Users pull a microwave oven's door open with this part, with up to 40 N, and push the open door against its stop with 30 N. It mounts on the door's flat front, which has two 4.6 mm holes, one 120 mm above the other; from inside the door, 8.5 mm of other parts lie between a screw's head and the front face. A hand must fit behind it, greasy or wet, and the shelf leaves 80 mm in front of the door. The factory needs 200,000 a year, in a colour that contrasts with the door.

An upright bar suits a side-hung door, since the hand can take it at any height. It is 172 mm long and 18 mm wide, and stands 20 mm off the door for the fingers. With its own 16 mm of depth it reaches 36 mm out, well within the shelf.

I mould it in ABS, coloured right through, so wear doesn't show as it would on paint. The bar is hollow and open toward the door, with 2.5 mm walls, so it cools evenly and needs only two mould halves.

Two round posts, 9 mm thick at the root, run from inside the bar to the door. They are cored almost to their full length, which lessens the sink marks on the front face but doesn't prevent them: at the root the wall round the core is still 3.1 mm thick, and a 2.5 mm face stays clean only over about 1.5 mm. The mould therefore needs a fine texture on the front face, which makes shallow marks hard to see. Tapping screws of 4.2 x 19 mm come from inside the door and reach 10.5 mm into the posts, so no screw shows. Pulled at the bar's very end, 26 mm beyond a post, that post takes 40 × 146 / 120 = 49 N, straight along its screw.

The part in FreeCAD (millimetres):

```python
"""Handle."""

import math

import FreeCAD as App
import Part
from FreeCAD import Vector

FRONT_Y = -28
WALL = 2.5
DRAFT = 0.6
HANDLE_X, HANDLE_Z, HANDLE_L, HANDLE_W, HANDLE_GAP, HANDLE_PITCH = 141, 124, 172, 18, 20, 120
PILOT = 3.2
BOSS_D = 8.5

SLOPE = math.tan(math.radians(DRAFT))


def grip(inset):
    """The drafted, rounded grip, drawn in by inset on all sides but the back."""
    front = back - (depth - inset)
    r_back = 4 - inset
    r_front = r_back - (depth - inset) * SLOPE
    # centres of the corner rounds
    x = HANDLE_W / 2 - inset - r_back
    z = HANDLE_L / 2 - inset - r_back

    across = Part.makeWedge(
        -x - r_front, front, -z, -z, -x - r_back,
        x + r_front, back, z, z, x + r_back,
    )
    along = Part.makeWedge(
        -x, front, -z - r_front, -z - r_back, -x,
        x, back, z + r_front, z + r_back, x,
    )
    profile = Part.Face(Part.makePolygon([
        Vector(0, back, 0),
        Vector(r_back, back, 0),
        Vector(r_front, front, 0),
        Vector(0, front, 0),
        Vector(0, back, 0),
    ]))
    corner = profile.revolve(Vector(0, 0, 0), Vector(0, -1, 0), 90)
    corners = [
        corner.rotated(Vector(0, 0, 0), Vector(0, -1, 0), angle).translated(Vector(cx, 0, cz))
        for cx, cz, angle in ((x, z, 0), (-x, z, 90), (-x, -z, 180), (x, -z, 270))
    ]

    block = across.multiFuse([along] + corners).removeSplitter()
    block = block.translated(Vector(HANDLE_X, 0, HANDLE_Z))
    front_face = min(block.Faces, key=lambda f: f.CenterOfMass.y)
    return block.makeFillet(3.5 - inset, front_face.Edges)


def drafted_pin(radius, length, start, direction):
    """A round pin that narrows by the draft along its direction."""
    return Part.makeCone(radius, radius - length * SLOPE, length, start, direction)


back, depth = FRONT_Y - HANDLE_GAP, 16
handle = grip(0).cut(grip(WALL))  # open toward the door

screw_z = (HANDLE_Z - HANDLE_PITCH / 2, HANDLE_Z + HANDLE_PITCH / 2)
bosses = [
    drafted_pin(
        (BOSS_D + 0.5) / 2,
        HANDLE_GAP + depth - WALL,
        Vector(HANDLE_X, back - depth + WALL, z),
        Vector(0, 1, 0),
    )
    for z in screw_z
]
pilots = [
    drafted_pin(
        (PILOT + 0.2) / 2,
        HANDLE_GAP + depth - WALL - 1,
        Vector(HANDLE_X, FRONT_Y, z),
        Vector(0, -1, 0),
    )
    for z in screw_z
]

result = handle.multiFuse(bosses).cut(pilots).removeSplitter()
Part.show(result)
```
